At each end of a robot's sliding arm one of these ties a duplex roller chain to a steel yoke and lets a fitter tension it. Datum: the chain's end pin, with the pull along the axis.

The pin is 5.08 mm in diameter and stands between two outer plates with 26.2 mm clear between them. The chain's next middle plate begins 8.5 mm from the pin's axis. The yoke is 75 mm thick, its near face 34 to 40 mm from the pin, with a 25 mm hole in line with the chain. The drive pulls with up to 2.5 kN, reversing at every stroke, so there must be next to no play along the axis. Fitters can reach both faces of the yoke. Twenty-four are made a year.

A chain can only pull, so the load always comes on the yoke's far face. But each time the drive reverses, the pull at this end drops, and the anchor must be clamped from the near face too, or it could slip back and work loose. A threaded bar with nuts does that and sets the tension as well. I turn it from 24 mm bright C45 bar with M24 × 1.5, so one turn moves the chain 1.5 mm.

The nose is reduced to 22 mm. With a 2 mm washer on each side it fills 26 of the 26.2 mm between the plates and keeps the chain central. It ends 7 mm past the pin, 1.5 mm short of the next plate.

From the pin the bar runs 160 mm. That leaves at least 45 mm beyond the yoke, for a washer, two thin nuts and some adjustment.

The size comes from the fit, not from strength: across the 5.1 mm pin hole about 268 mm² is left, and 2.5 kN gives 9 MPa. The hole is reamed, as the pull rises and falls at every stroke and a loose pin would wear it. Slack there would not show in the arm's position, for the taut chain keeps the pin on one side of the hole.

CAD program (FreeCAD, mm):

```python
"""Chain anchor. z = 0 on the chain's end pin."""

import FreeCAD as App
import Part
from FreeCAD import Vector

X = Vector(1, 0, 0)
Z = Vector(0, 0, 1)
LEAD = 1.2  # lead-in chamfer
STEP_LEAD = 0.4  # chamfer on the small step behind the nose
PIN_HOLE = 5.1
ANCHOR_D = 24
ANCHOR_L = 160
ANCHOR_NOSE = 7
ANCHOR_NOSE_D = 22
NOSE_END = 15

nose_r = ANCHOR_NOSE_D / 2
anchor_r = ANCHOR_D / 2

# Half section in the XZ plane, with every outer corner chamfered
points = [
    Vector(0, 0, -ANCHOR_NOSE),
    Vector(nose_r - LEAD, 0, -ANCHOR_NOSE),
    Vector(nose_r, 0, -ANCHOR_NOSE + LEAD),
    Vector(nose_r, 0, NOSE_END),
    Vector(anchor_r - STEP_LEAD, 0, NOSE_END),
    Vector(anchor_r, 0, NOSE_END + STEP_LEAD),
    Vector(anchor_r, 0, ANCHOR_L - LEAD),
    Vector(anchor_r - LEAD, 0, ANCHOR_L),
    Vector(0, 0, ANCHOR_L),
]
profile = Part.Face(Part.makePolygon(points + points[:1]))
anchor = profile.revolve(Vector(0, 0, 0), Z, 360)

# Cross hole for the chain's end pin
pin_hole = Part.makeCylinder(PIN_HOLE / 2, 2 * ANCHOR_D, Vector(-ANCHOR_D, 0, 0), X)
anchor = anchor.cut(pin_hole)

result = anchor
Part.show(result)
```
